- Top anchor of a hoist's load module; 200 a year, used indoors.
- Datum: centre of the foot, z up, x towards the side where the chains are laid in.
- Load chain: 4.44 kN, pulling up the axis. Separate safety chain: its anchorage must outlast the chain's 31 kN.
- Both chains are 5 x 15.1 mm: 5 mm wire, links 25.1 x 16.9 mm outside. Fitters change them on site.
- An M6 x 25 cap screw keeps the load chain's last link in. The safety link hangs on a bolt with a 5.9 x 13.5 mm shank, an M5 thread to 20 mm and an 8.5 mm head.
- A 40 x 2.5 mm O-ring holds the slack safety chain in.
- From below, a 15.85 mm stem reaches z = 23. Two 6 x 30 mm pins lock it at z = 13, 8 mm either side of its axis. Their 24 x 12 x 2 mm keeper, with one M5 screw, faces 105° clockwise from x, seen from above.

The load link must pull on the axis, so its pocket floor lies 3 mm behind the axis and the 5 mm wire sits centred. The pocket is 17.5 x 26 mm. Its roof has to pass between the first and third links, which leave 6.2 mm at the edges of the 6 mm slot; it is 5.5 mm thick there. A 1.5 mm root radius stays clear of the round wire.

The M6 screw crosses in front of the link with 0.3 mm to spare. The safety link has its own 6 mm slot, with its bolt 15 mm off the axis. At 31 kN the shank presses on the thinner bearing length with 15,500 / (3.5 × 5.9) = 750 MPa, so the part is 42CrMo4, hardened after machining.

It is turned from 44.45 mm bar, 81.5 mm tall, then milled from the open side, with the upper slot cut from the top and the keeper's seat from its own side. The foot has a 16 mm socket, 6.1 mm pin holes and 3 mm holes behind them for driving the pins out.

CAD program (CadQuery, mm):

```python
"""Chain nest. The chain slots open toward +x."""

from math import radians, tan
import cadquery as cq

NEST_Z = 236.5
NEST_PINS_Z = 249.5
HEIGHT = 318
SMALL_BAR = 44.45
CLEAR = {3: 3.4, 4: 4.5, 5: 5.5, 6: 6.6}  # ISO 273 medium clearance holes
SOCKET_D = 16
SOCKET_LEAD = 1
SOCKET_PAST_PINS = 11
PIN_X = 8
PIN_HOLE = 6.1
PIN_HOLE_L = 30.2
PIN_LEAD = 0.3
KNOCK_OUT_D = 3
KEEPER_SCREW = 5
KEEPER_SEAT, KEEPER_SEAT_H = 18.5, 12.5
NEST_L = HEIGHT - NEST_Z
NEST_PINS = NEST_PINS_Z - NEST_Z
CONE_L, CONE_ANGLE = 16, 30
RING_AT = 59.5
RING_BORE = 40
RING_GROOVE_W = 3.5
CHAIN_SIDE = 15  # degrees that the pin lock is turned clockwise from -y, seen from above
POCKET_AT, POCKET_W, POCKET_L, POCKET_FLOOR = 63.5, 17.5, 26, -3
POCKET_R = 1.5  # root of the loaded roof, inside the corner that the link's round wire leaves free
LINK_SLOT_W, UPPER_SLOT_L, UPPER_SLOT_END = 6, 16, -10.5
LOWER_SLOT_END, LOWER_SLOT_FLOOR = 33.5, 5.5  # last link of the safety chain
RECESS_END, RECESS_FLOOR = 79, 11.5  # its second link, which stays clear of the roof
SAFETY_BOLT = dict(thread=5, x=15, z=44, seat=-7, counterbore=9, hole=6, hole_end=7, end=13)
LOAD_BOLT = dict(thread=6, x=5.8, z=POCKET_AT + 0.5, seat=11, counterbore=11, hole=CLEAR[6], hole_end=-POCKET_W / 2, end=-15.5)
SAFETY_EXIT_D = 7  # spot face where the safety bolt's thread comes out
NEST_OUTSIDE = [(SMALL_BAR, 0, 2.5), (SMALL_BAR, NEST_L - CONE_L, 3), (SMALL_BAR - 2 * CONE_L * tan(radians(CONE_ANGLE)), NEST_L, 1.5)]
NEST_INSIDE = [(SOCKET_D + 2 * SOCKET_LEAD, 0), (SOCKET_D, SOCKET_LEAD), (SOCKET_D, NEST_PINS + SOCKET_PAST_PINS)]
RING_GROOVE = (RING_BORE, RING_AT - RING_GROOVE_W / 2, RING_GROOVE_W)


def half_section(outline):
    """The face between the z axis and a turned outline."""
    points = [(0, outline[0][1]), *[(d / 2, z) for d, z, *_ in outline], (0, outline[-1][1])]
    return cq.Workplane("XZ").polyline(points).close()


def groove_section(root_d, z, width):
    """The section of a groove that is open outward."""
    return cq.Workplane("XZ").moveTo(root_d / 2, z).rect(10, width, centered=False)


def pin_lock_room():
    """What a pin lock takes out of its bar: keeper seat, pin holes, knock-out holes and screw hole."""
    seat = (0, -KEEPER_SEAT, 0)
    pins = [(-PIN_X, 0), (PIN_X, 0)]
    room = cq.Workplane("XZ", origin=seat).rect(SMALL_BAR, KEEPER_SEAT_H).extrude(SMALL_BAR / 2)
    for diameter, depth in ((PIN_HOLE, PIN_HOLE_L), (KNOCK_OUT_D, SMALL_BAR)):
        room = room.union(cq.Workplane("XZ", origin=seat).pushPoints(pins).circle(diameter / 2).extrude(-depth))
    for x, _ in pins:
        lead = cq.Solid.makeCone(
            PIN_HOLE / 2 + PIN_LEAD, PIN_HOLE / 2, PIN_LEAD, cq.Vector(x, -KEEPER_SEAT, 0), cq.Vector(0, 1, 0)
        )
        room = room.union(cq.Workplane(obj=lead))
    return room.union(cq.Workplane("XZ", origin=seat).circle(KEEPER_SCREW / 2).extrude(-KEEPER_SEAT))


nest = half_section(NEST_OUTSIDE).revolve(360, (0, 0), (0, 1))
for _, z, radius in NEST_OUTSIDE:
    nest = nest.edges(cq.selectors.NearestToPointSelector((0, 0, z))).fillet(radius)
nest = nest.cut(half_section(NEST_INSIDE).revolve(360, (0, 0), (0, 1)))
nest = nest.cut(groove_section(*RING_GROOVE).revolve(360, (0, 0), (0, 1)))

pocket = (
    cq.Workplane("YZ", origin=(POCKET_FLOOR, 0, POCKET_AT))
    .slot2D(POCKET_L, POCKET_W, 90)
    .extrude(SMALL_BAR)
    .faces("<X")
    .edges()
    .fillet(POCKET_R)
)
recess = (
    cq.Workplane("YZ", origin=(RECESS_FLOOR, 0, RECESS_END - POCKET_L / 2))
    .slot2D(POCKET_L, POCKET_W, 90)
    .extrude(SMALL_BAR)
)
lower_slot = (
    cq.Workplane("YZ", origin=(LOWER_SLOT_FLOOR, 0, (LOWER_SLOT_END + POCKET_AT) / 2))
    .slot2D(POCKET_AT - LOWER_SLOT_END, LINK_SLOT_W, 90)
    .extrude(SMALL_BAR)
)
upper_slot = (
    cq.Workplane("XY", origin=(UPPER_SLOT_END + SMALL_BAR / 2, 0, NEST_L))
    .slot2D(SMALL_BAR, LINK_SLOT_W)
    .extrude(-UPPER_SLOT_L)
)
nest = nest.cut(pocket).cut(recess).cut(lower_slot).cut(upper_slot)

for bolt in (SAFETY_BOLT, LOAD_BOLT):
    seat = cq.Plane((bolt["x"], bolt["seat"], bolt["z"]), (1, 0, 0), (0, bolt["seat"], 0))
    for diameter, length in (
        (bolt["counterbore"], SMALL_BAR),
        (bolt["hole"], -abs(bolt["hole_end"] - bolt["seat"])),
        (bolt["thread"], -abs(bolt["end"] - bolt["seat"])),
    ):
        nest = nest.cut(cq.Workplane(seat).circle(diameter / 2).extrude(length))
nest = nest.cut(
    cq.Workplane("XZ", origin=(SAFETY_BOLT["x"], SAFETY_BOLT["end"], SAFETY_BOLT["z"]))
    .circle(SAFETY_EXIT_D / 2)
    .extrude(-SMALL_BAR)
)

lock = pin_lock_room()
nest = nest.cut(lock.rotate((0, 0, 0), (0, 0, 1), -CHAIN_SIDE).translate((0, 0, NEST_PINS)))

result = nest
```
